A 25-key keyboard ends on a high C that belongs to no full octave. Design that key, with its own mounting.

Datum: x back from the case front, y rightward from the key's low edge line, z from the panel face. The key's place is y=0–19.7, from x=5.2 back. The next natural ends at y=-0.5, and a case wall stands at y=20.5. No sharp adjoins it. The panel begins at x=86.

Mounting seat: z=-10, x=91.5–98.3, with a 2.9 mm screw at y=9.85 and pins at y=3.4/16.3, 3.2 mm at the seat, tapering 6° a side, 2.4 mm high.

It must turn 5.5° about x=84.7 and return. Up-stop: a ledge above z=-13, ending at x=12.2, in a 7 mm window; down-stop: felt, z=-21.4, x=13–21. Keep off a second felt, x=44–52, up to z=-13.2. Dome: top z=-9.5, x=58–70, y=9.85. Circuit board: z=-16.

Allow for 50 N anywhere and a million strokes. Glossy; 200,000 a year.

No sharp cuts into this key, so it keeps its full 18.7 mm width from front to heel. It is hollow ABS, injection moulded in a polished tool.

Its spine is only 19.1 mm long, with one screw in the middle, so the pins have to aim it. They stand 12.9 mm apart. With 0.06 mm of play the tip can swing 0.06 / 12.9 x 90 = 0.4 mm, inside the 1 mm gap to its neighbour. One hole is round and the other a slot, so spacing errors don't bind.

A forked web, 16.5 mm long, is hinge and spring; mean strain is 0.096 x 0.65 / 16.5 = 0.4%, and the tip drops 7.6 mm. Life is to be tested.

A front leg carries the toe for the ledge and lands on the felt. The underside arches over the second felt, and three ribs press the dome. A fin under the hinge, 0.3 mm off the board, takes a hand leaning on the rear.

The model, in FreeCAD:

```python
"""Top key. x and z are the brief's, but y runs leftward here, so the key's place is y=0 to -19.7."""

from math import radians, tan
import FreeCAD as App
import Part
from FreeCAD import Vector

HALF = 159
DRAFT = 0.6
FIT = 0.3
WELL_X = 86
RAIL_Z = -11.5
CLEAR_D = 3.2
PITCH, KEY_GAP, KEY_WALL, KEY_TOP = 19.7, 1, 1.3, 1.7
TIP_X, TIP_Z, HEEL_X, HEEL_Z, LIP, TIP_R = 5.2, 1, 85, -1, 2.5, 1
EDGE_R = 0.5
FACE_X, KEY_Z = 13, -10
WEB_X, WEB_T, WEB_W, FORK_W, ROOT_R = 75, 1, 9.4, 3.4, 1
SPINE_X, SPINE_W, SPINE_T = 91.5, 6.8, 1.6
HINGE_X, SPINE_MID, BACK_X = 84.7, SPINE_X + SPINE_W / 2, WEB_X - 1.7
TOP_PINS = (3.4, PITCH - 3.4)
PIN_D = 3.2
PIN_TAPER = 6
PIN_PLAY = 0.06
FIN_T, FIN_FOOT, FIN_GAP, KEY_RIB = 1.5, 1.6, 0.3, 1
TOE_L = 2.8
TOE_W = 6
TOE_T = 1.5
LEG_T = 2
NATURAL_TOE_Z = RAIL_Z - TOE_T
CUSHION_X, CUSHION_W = 44, 8
ARCH = [(CUSHION_X + x, KEY_Z + z) for x, z in ((-3, 0), (-2, 1.5), (CUSHION_W + 1, 1.5), (CUSHION_W + 2, 0))]
KEY_BOARD_Z = -16
DOME_X = 64


def slope(angle):
    return tan(radians(angle))


def polygon(points):
    return Part.makePolygon(points + points[:1])


def ring(arcs):
    """A closed wire of arcs, with a line from each to the next."""
    edges = []
    for arc, following in zip(arcs, arcs[1:] + arcs[:1]):
        edges += [arc, Part.makeLine(arc.valueAt(arc.LastParameter), following.valueAt(following.FirstParameter))]
    return Part.Wire(edges)


def rectangle(x0, x1, y0, y1, z, r=0):
    """A level rectangle, with round corners if r is given."""
    if not r:
        return polygon([Vector(x0, y0, z), Vector(x1, y0, z), Vector(x1, y1, z), Vector(x0, y1, z)])
    corners = ((x1 - r, y1 - r, 0), (x0 + r, y1 - r, 90), (x0 + r, y0 + r, 180), (x1 - r, y0 + r, 270))
    return ring([Part.makeCircle(r, Vector(x, y, z), Vector(0, 0, 1), a, a + 90) for x, y, a in corners])


def block(x0, x1, y0, y1, root, tip, r=0):
    """A drafted block that grows from the level root, and has these sizes at the level tip."""
    more = abs(tip - root) * slope(DRAFT)
    wide = rectangle(x0 - more, x1 + more, y0 - more, y1 + more, root, r + more if r else 0)
    return Part.makeLoft([wide, rectangle(x0, x1, y0, y1, tip, r)], True, True)


def across(points, half=HALF + 1):
    """An outline in x and z, run along the keyboard."""
    return Part.Face(polygon([Vector(x, -half, z) for x, z in points])).extrude(Vector(0, 2 * half, 0))


def nearest_edge(shape, point):
    return min(shape.Edges, key=lambda e: e.CenterOfMass.distanceToPoint(point))


def web(level):
    top = level + SPINE_T
    outline = [(WEB_X - 0.8, level), (WEB_X, level), (SPINE_X - 1, top - WEB_T), (SPINE_X, level), (SPINE_X + 1, level),
               (SPINE_X + 1, top), (WEB_X, top), (WEB_X, top + 1.2), (WEB_X - 0.8, top + 1.2)]
    shape = across(outline, WEB_W)
    shape = shape.makeFillet(3, [nearest_edge(shape, Vector(SPINE_X - 1, 0, top - WEB_T))])
    shape = shape.makeFillet(ROOT_R, [nearest_edge(shape, Vector(WEB_X, 0, top))])
    return (
        shape
        .common(block(BACK_X, SPINE_MID, -WEB_W / 2, WEB_W / 2, top + 2, level - 2))
        .cut(block(BACK_X, SPINE_X, -FORK_W / 2, FORK_W / 2, level - 2, top + 2, r=FORK_W / 2 - 0.1))
    )


def fin(level, roof):
    top, foot, back = level + SPINE_T, KEY_BOARD_Z + FIN_GAP, HINGE_X + FIN_FOOT / 2

    def plan(z, less=0):
        thick, thin = FIN_T / 2 - less, FIN_T / 2 - 0.12 - less
        return polygon([Vector(BACK_X, -thick, z), Vector(WELL_X, -thin, z), Vector(WELL_X, thin, z), Vector(BACK_X, thick, z)])

    upper = Part.Face(plan(top)).extrude(Vector(0, 0, roof - top))
    lower = Part.makeLoft([plan(top), plan(foot, (top - foot) * slope(DRAFT))], True, True)
    side = [(WEB_X - 0.8, KEY_Z), (WEB_X, KEY_Z), (back - FIN_FOOT, foot), (back, foot), (back + 0.2, top),
            (HEEL_X - 0.6, roof), (WEB_X - 0.8, roof)]
    return upper.fuse(lower).common(across(side))


def heel(level):
    """The rear of a key: up its rear wall, then out over the web. A natural's step narrows the gap at the panel's edge."""
    return [(WEB_X - 0.1, KEY_Z), (WEB_X, level + SPINE_T), (WEB_X, -2.9), (WELL_X - 0.3, -2.8), (WELL_X - 0.4, -1.9),
            (HEEL_X, -1.9), (HEEL_X - 0.2, HEEL_Z)]


def natural(level):
    """A hollow key from its plan and side outlines, with ribs over its dome, a toe, its web and its fin."""
    middle, width = -PITCH / 2, PITCH - KEY_GAP
    side = [(TIP_X, TIP_Z), (TIP_X - 0.1, TIP_Z - LIP), (FACE_X, TIP_Z - LIP - 0.3), (FACE_X, KEY_Z), *ARCH, *heel(level)]
    inside = [(FACE_X + LEG_T + 0.2, TIP_Z - KEY_TOP - 0.2), (FACE_X + LEG_T, KEY_Z), (BACK_X, KEY_Z),
              (BACK_X - 0.2, HEEL_Z - KEY_TOP + 0.3)]

    # The widths are those at KEY_Z
    half = width / 2 - KEY_WALL - 15 * slope(DRAFT)
    hollow = block(KEY_WALL, SPINE_X - KEY_WALL, middle - half, middle + half, KEY_Z, KEY_Z + 15).common(across(inside))
    for x in (DOME_X - 5, DOME_X, DOME_X + 5):
        hollow = hollow.cut(block(x - KEY_RIB / 2, x + KEY_RIB / 2, middle - PITCH, middle + PITCH, 6, KEY_Z))

    x, z = FACE_X, NATURAL_TOE_Z
    leg = across([(x, KEY_Z), (x - 0.1, z), (x - TOE_L, z), (x - TOE_L, z - TOE_T), (x + LEG_T - 0.1, z - TOE_T), (x + LEG_T, KEY_Z)])
    leg = leg.common(block(0, DOME_X, middle - TOE_W / 2, middle + TOE_W / 2, KEY_Z, z - TOE_T))

    half = width / 2 - 17 * slope(DRAFT)
    body = block(0, SPINE_X, middle - half, middle + half, KEY_Z, KEY_Z + 17).common(across(side))
    body = body.makeFillet(TIP_R, [e for e in body.Edges if e.CenterOfMass.x < TIP_X and e.Length < 2 * LIP])
    top_face = max(body.Faces, key=lambda f: f.CenterOfMass.z)
    body = body.makeFillet(EDGE_R, [e for e in top_face.Edges if e.CenterOfMass.x < HEEL_X - 1])
    return (
        body.cut(hollow)
        .fuse(leg)
        .fuse(web(level).translated(Vector(0, middle, 0)))
        .fuse(fin(level, HEEL_Z - 1).translated(Vector(0, middle, 0)))
    )


def slot_outline(y, z, r):
    return ring([Part.makeCircle(r, Vector(SPINE_MID, y + FIT, z), Vector(0, 0, 1), 0, 180),
                 Part.makeCircle(r, Vector(SPINE_MID, y - FIT, z), Vector(0, 0, 1), 180, 360)])


level = KEY_Z
length = PITCH
pins = TOP_PINS

# Keys on a spine
d = PIN_D + PIN_PLAY
spine = block(SPINE_X, SPINE_X + SPINE_W, FIT - length, -FIT, level + SPINE_T, level, r=1)
screw_hole = Part.makeCylinder(CLEAR_D / 2, SPINE_T, Vector(SPINE_MID, -PITCH / 2, level))
# A round hole for one pin and a slot for the other
tip_r = d / 2 - SPINE_T * slope(PIN_TAPER)
round_hole = Part.makeCone(d / 2, tip_r, SPINE_T, Vector(SPINE_MID, -pins[0], level))
slot = Part.makeLoft([slot_outline(-pins[1], level, d / 2), slot_outline(-pins[1], level + SPINE_T, tip_r)], True, True)

result = spine.cut(screw_hole).cut(round_hole).cut(slot).fuse(natural(level)).removeSplitter()
Part.show(result)
```
